Two of these plates, side by side, form the bell crank of a seat lift. Take the crank's pivot as datum, with the seat raised. The pivot hub is 24 mm in diameter. The actuator's rod pin lies 76 mm behind and 66 mm above it; the link's pin lies 6 mm ahead and 232 mm above. Both pins are 12 mm. Link and rod eye run between the plates and are 21 mm wide over their bush flanges. With the seat down, the end of the actuator's tube, 41 mm in diameter, stands 24 mm from the rod pin's axis. The rod is 20 mm in diameter and runs down from its pin; as the seat rises, its angle to the line from rod pin to pivot closes from 115° to 44°.

From its pin the link points rearward, 32° below level. As the crank turns 74° to lower the seat, the link opens upward by 70° relative to it. A column stands 49 mm ahead of the pivot. An M6 bolt and its nut stand 9 mm out of the column's rear face, on the middle plane; as the column rises, they travel from 40 mm below the pivot to 85 mm above. Fixed ears stand 42.4 mm either side of the middle plane.

Loads on the pair: 6.1 kN at the rod pin, and up to 2.8 kN at the link pin, of which 1.9 kN acts square to the crank. Riders' fingers can reach the link, so leave no closing gap under 25 mm. Quantity: 1,200 a year.

The pins fix a triangle; the fingers decide the rest. Around the link's pin the plate grows into a head of 56 mm radius on the rear side. The link leaves this head square to its rim, so the narrow part of the V between link and crank is hidden between the plates. With its corners blended, the arc runs from 62° below level to 44° above, past both ends of the link's swing.

On the column side the edge keeps only 15 mm round the pin, which leaves about 28 mm to the column. The bolt in the column's rear face is too near, though: with the column up, the crank would close on its end to 18 mm. So I ask the column's designer for an M6 countersunk screw in its place, flush in the rear face, with its nut in front; that keeps the 28 mm.

At the actuator the brief's rod is too short for the 25 mm: with the seat down, the 15 mm lobe round the rod pin would stop 24 − 15 = 9 mm from the end of the tube. So I ask the lift's designer for a rod 16 mm longer at the same stroke, and the frame's designer for a foot pin 16 mm lower. The gap is then 40 − 15 = 25 mm, and the crank still turns 74°.

The rod itself makes a second V with the crank, and the lobe is too small to hide it: as the seat rises, the rod shuts in between the plates past their lower edge, and no gap is left. A larger head there would run into the tube. Before the lift carries a rider, a cloth bellows from the tube's end to the crank's lower edge must keep fingers out of this V; with the seat down it must fold into the 25 mm under the lobe.

I laser cut the plate from 5 mm S355 and ream the pin holes in line after welding to the hub. Bearing at the rod pin is 6,100 ÷ (2 × 12 × 4) = 64 MPa inside the chamfers. A 14 mm blend in the corner below the head leaves a neck 34 mm wide, where 1.9 kN × 62 mm ÷ 2 over 960 mm³ gives 61 MPa. Tumbling rounds the edges that hands may touch.

The model, in CadQuery, is of the plate alone; the bellows is still to be designed:

```python
"""Crank plate, as it stands with the seat raised: y points rearward and z up, and the crank's pivot, the brief's datum, lies at y 184, z 510. The plate's middle plane is x = 0."""

import math
import cadquery as cq

THIN_T = 5
ARM_PIVOT = (342, 400)
ARM_LEAN = 13
ARM_LINK = (231, 46)
LINK_L = 202
LINK_SLOPE = 32
CRANK_PIVOT, CRANK_R, CRANK_ANGLE = (184, 510), 101, 41  # the crank stops more than 25 from the column, which spares fingers
GUARD_R, GUARD_ARC, GUARD_BLEND = 56, (-80, 58), 14  # the crank's head, round about the link's pin: it covers the link until that stands more than 25 from the crank's edge
PIN_D = 12
LEAD_IN = 0.5
CRANK_HUB_D = 24


def polar(origin, radius, angle):
    return (origin[0] + radius * math.cos(math.radians(angle)), origin[1] + radius * math.sin(math.radians(angle)))


def on_arm(along, ahead):
    return polar(polar(ARM_PIVOT, along, 90 - ARM_LEAN), ahead, 180 - ARM_LEAN)


LINK_PIN = on_arm(*ARM_LINK)
CRANK_PIN, ROD_PIN = polar(LINK_PIN, LINK_L, 180 - LINK_SLOPE), polar(CRANK_PIVOT, CRANK_R, CRANK_ANGLE)


def tangent(start, end):
    """The ends of the outer tangent from one circle (u, v, radius) to the next, anticlockwise."""
    (u, v, r), (p, q, s) = start, end
    way = math.degrees(math.atan2(q - v, p - u) - math.acos((r - s) / math.hypot(p - u, q - v)))
    return polar(start, r, way), polar(end, s, way)


throat, crest, tip = (polar(CRANK_PIN, GUARD_R, angle) for angle in (GUARD_ARC[0], 0, GUARD_ARC[1]))
hub_end, rod_end, pin_end = (*CRANK_PIVOT, 22), (*ROD_PIN, 15), (*CRANK_PIN, 15)

front_start, front_end = tangent(hub_end, rod_end)
neck_start, _ = tangent(rod_end, (*throat, 0))
_, head_end = tangent((*tip, 0), pin_end)
back_start, back_end = tangent(pin_end, hub_end)

result = (
    cq.Workplane("YZ")
    .moveTo(*front_start)
    .lineTo(*front_end)
    .tangentArcPoint(neck_start, relative=False)
    .lineTo(*throat)
    .threePointArc(crest, tip)
    .lineTo(*head_end)
    .tangentArcPoint(back_start, relative=False)
    .lineTo(*back_end)
    .tangentArcPoint(front_start, relative=False)
    .close()
    .extrude(THIN_T / 2, both=True)
    .edges(cq.selectors.NearestToPointSelector((0, *throat)) + cq.selectors.NearestToPointSelector((0, *tip)))
    .fillet(GUARD_BLEND)
    .faces(">X")
    .workplane(origin=(0, 0, 0))
    .pushPoints([CRANK_PIVOT])
    .hole(CRANK_HUB_D + 0.4)
    .pushPoints([ROD_PIN, CRANK_PIN])
    .hole(PIN_D)
    .edges(cq.selectors.RadiusNthSelector(0))
    .chamfer(LEAD_IN)
)
```
